- End journal of a 2.5 m trimming auger in a concrete screed; one part must serve both ends.
- Steel auger tube: 76 mm outside, 70 mm bore. The journal is fixed in it for good. Datum: the tube's end face.
- Housed bearing with a 35 mm bore and clamp collar. Its inner ring lies from 14.6 to 57.5 mm out and must seat endways.
- Drive coupling, at one end only: 32 mm bore, starts at 58 mm, with an M10 shear bolt through it at 85 mm. The motor's shaft fills its bore from 105 mm outward.
- Peak torque 350 N m, at stall; turns at 150 rpm.
- The finished auger is straightened between centres.
- Abrasive slurry all round.
- 300 a year.

Every feature but the cross hole is round and on one axis, so the stub is turned from S355 bar, which also welds well to the tube.

A 69.6 mm plug reaches 40 mm into the tube and lines the stub up before welding. A 6 mm collar of the tube's own diameter gives the weld its edge. Next comes a 43 mm shoulder, ending at 14.6 mm, for the bearing ring to seat on. The journal is 34.98 mm, so the ring slides on by hand before its collar is clamped.

The outer end is 31.9 mm for the coupling and stops at 103 mm, 2 mm short of the motor's shaft. Its 10.2 mm cross hole is the weakest place: 350 N m gives about 75 MPa of shear there. The undriven end simply leaves the hole empty, which saves a second part. The hole in the end face holds the auger for straightening: it is a 60° countersink, 10 mm across at the face, over a 4 mm pilot hole 10 mm deep. In a plain 10 mm drilling, 8 mm deep at its point, a 60° centre would bottom first and sit loose, as it needs 8.7 mm to reach the rim. The pilot hole's point stops 1.7 mm short of the cross hole.

CAD program (FreeCAD, mm):

```python
"""Auger stub."""

import math
import FreeCAD as App
import Part
from FreeCAD import Vector

SHAFT_D = 32
TUBE_T = 3
AUGER_TUBE = 76
STUB_D, STUB_PLUG, STUB_NECK, STUB_L, SHEAR_AT, SHEAR_HOLE = 35, 40, 57, 103, 85, 10.2
Y, Z = Vector(0, 1, 0), Vector(0, 0, 1)


def turned(*corners):
    """A body of revolution about Z, through corners (diameter, z)."""
    points = [Vector(d / 2, 0, z) for d, z in corners]
    section = Part.Face(Part.makePolygon(points + points[:1]))
    return section.revolve(Vector(0, 0, 0), Z, 360)


STUB_PLUG_D = AUGER_TUBE - 2 * TUBE_T - 0.4
STUB_CENTRE, CENTRE_RIM = (4, 10), 10  # the finished auger is straightened between its centre holes: pilot hole, and rim of the 60 degree countersink
STUB_SKIN = [(STUB_PLUG_D - 2, -STUB_PLUG), (STUB_PLUG_D, 1 - STUB_PLUG), (STUB_PLUG_D, 0), (AUGER_TUBE, 0), (AUGER_TUBE, 6), (STUB_D + 8, 6), (STUB_D + 8, 14.6), (STUB_D - 0.02, 14.6),
             (STUB_D - 0.02, STUB_NECK - 1), (STUB_D - 2, STUB_NECK), (SHAFT_D - 0.1, STUB_NECK), (SHAFT_D - 0.1, STUB_L - 1), (SHAFT_D - 2.1, STUB_L)]

stub = turned((0, -STUB_PLUG), *STUB_SKIN, (0, STUB_L))
stub = stub.cut(Part.makeCylinder(SHEAR_HOLE / 2, 120, Vector(0, -60, SHEAR_AT), Y))

# pilot hole with the drill's point
d, depth = STUB_CENTRE
stub = stub.cut(turned((0, STUB_L + 1), (d, STUB_L + 1), (d, STUB_L - depth), (0, STUB_L - depth - 0.3 * d)))

# countersink
stub = stub.cut(Part.makeCone(CENTRE_RIM / 2, 0, CENTRE_RIM / 2 / math.tan(math.radians(30)), Vector(0, 0, STUB_L), -Z))

result = stub
Part.show(result)
```
